Two round camera windows, 36 and 52 mm across with centres 57 mm apart, lie flush in the flat front plate of a robot's camera head, and the narrow gaps round them need a cover. Four small lamps stand 2 mm proud inside the larger window's circle and must be shielded from scrapes; screw heads of 5.7 mm diameter run down both edges of the plate, 51.5 mm from the windows' common centre line, and the plate ends 31 mm above the smaller window's centre and 44 mm below the larger one's. The cover carries no load, sees soot, heat and water, and is made 60 times a year.

One piece round both windows is easier to place than two loose rings. It is a figure of eight, laser-cut from 3 mm 304 sheet, then tumbled and polished so soot wipes off and no coating can burn.

The openings are 36 and 52 mm, the same as the windows, so the metal covers the gaps without cutting into the view. The outer circles are 54 and 74 mm. They overlap by 7 mm, which joins the rings through a 13 mm wide bridge between the openings, and a 2 mm radius softens the two notches where the circles meet.

A thickness of 2 mm would only bring the rim level with the lamps, so a flat object would scrape both. At 3 mm the steel stands 1 mm above the lamps, and a flat object that lies across the ring touches only the steel. The larger ring stays nearly 12 mm from the screw heads, and both rings end inside the plate's edges. With no load to carry, the back is left plain for gluing and needs no holes.

The part in CadQuery (millimetres):

```python
"""Face rim."""

import cadquery as cq

RIM_T = 3  # the lamps inside it stand 2 proud
THERMAL, COLOUR = (101, 36, 54), (44, 52, 74)  # height, window, bright rim

rim = cq.Workplane("XY")
for height, _, outside in (THERMAL, COLOUR):
    rim = rim.union(cq.Workplane("XY", origin=(0, height, 0)).circle(outside / 2).extrude(RIM_T))
rim = rim.edges("|Z").filter(lambda e: COLOUR[0] + 1 < e.Center().y < THERMAL[0] - 1).fillet(2)

for height, window, _ in (THERMAL, COLOUR):
    rim = rim.cut(cq.Workplane("XY", origin=(0, height, 0)).circle(window / 2).extrude(RIM_T))

result = rim
```
